- The soft tip of a clamp screw that locks a lamp's sliding arm.
- It presses on a polished, brass-plated tube, 12.7 mm in diameter, and must not mark it.
- Thrust is about 330 N. The screw turns while the pad is already touching the tube.
- The screw is M6 × 0.75, with a blind hole in its tip, 3 mm across and 4 mm deep.
- The pad has to stay on the screw and pass with it through the mating thread, whose core is about 5.2 mm across.
- Dry rooms, with daily use at most.
- 1,200 a year.

PA6 is far softer than the plating, so any wear falls on the pad. It also slides quietly as the screw turns.

The disc is 4.8 mm across. That is 0.4 mm less than the thread's core, so the pad comes out with the screw and cannot be left behind in the wall. Over the disc's full 18 mm², 330 N is about 18 MPa. The flat face first touches the round tube along a narrow strip, where the nylon yields a little and beds in. The disc is 1 mm thick and backed by the screw.

A stem 3.08 mm across is pressed into the 3 mm hole. It is 3 mm long, so it cannot bottom in the hole before the disc seats. Its end has a 0.4 mm chamfer to start it.

The pad is turned from rod, since 1,200 small pieces do not call for a mould.

CAD program (OpenSCAD, mm):

```openscad
// Clamp pad. Pressed into the thumb screw, and smaller than the thread's core, so that it comes out with it.

$fn = 96;

EDGE = 0.4;

// the screw's nylon tip
PAD_D = 4.8;
PAD_T = 1;
PAD_STEM = 3;
PAD_HOLE = 3;
PAD_TIGHT = 0.08;

module clamp_pad() {
    stem_r = (PAD_HOLE + PAD_TIGHT) / 2;
    top = PAD_T + PAD_STEM;

    rotate_extrude()
        polygon([
            [0, 0],
            [PAD_D / 2, 0],
            [PAD_D / 2, PAD_T],
            [stem_r, PAD_T],
            [stem_r, top - EDGE],
            [stem_r - EDGE, top],
            [0, top]
        ]);
}

clamp_pad();
```
